Wheeled machine modules dock by a tongue that slides under the neighbour and is locked there. Datum: the lock pin's axis; x points back to the module that carries the tongue.

The neighbour's guide fork has a slot 70.6 wide. It ends in a half circle, whose deepest point lies 28.3 beyond the pin. The pin is 11 across, drops from above and reaches 12 below the tongue's upper face.

The carrying module has two M8 threads, 50 apart. On three of the modules the nearer one stands 115 from the pin; on the fourth it stands 165. One part must serve all.

Count on 500 N of pull, when a 500 kg module is jerked at 1 m/s². It runs close to a floor that gets wet. 160 a year.

A flat bar with holes does this job, laser cut from 10 mm S235 and zinc plated against the wet floor.

Width is 70, for 0.3 of play on each side in the fork. The ends are half round: the front one finds the slot and seats 0.3 short of its end. The eye is 12 for a pin of 11, so the pin drops in without exact alignment, and its tip comes 2 out below the plate.

Three 9 mm holes at 115, 165 and 215 solve the two reaches: most modules use the first two, the fourth the last two. That makes one part instead of two. It is 271 long.

Strength isn't critical. The 22 mm of steel in front of the eye shears at 500 / (2 × 22 × 10) = 1.1 MPa.

The model, in build123d:

```python
"""Tongue. Slides under the next module, whose lock pin drops into its eye at the origin."""

from build123d import *

CLEAR = {3: 3.4, 4: 4.5, 5: 5.5, 6: 6.6, 8: 9, 12: 13.5}
TONGUE_W = 70
TONGUE_T = 10
TONGUE_HOLES = (115, 165, 215)
TONGUE_TIP = 28

with BuildPart() as tongue:
    with BuildSketch():
        with Locations((TONGUE_HOLES[-1] / 2, 0)):
            SlotOverall(TONGUE_HOLES[-1] + 2 * TONGUE_TIP, TONGUE_W)
        Circle(6, mode=Mode.SUBTRACT)
        with Locations(*((x, 0) for x in TONGUE_HOLES)):
            Circle(CLEAR[8] / 2, mode=Mode.SUBTRACT)
    extrude(amount=-TONGUE_T)

result = tongue.part
```
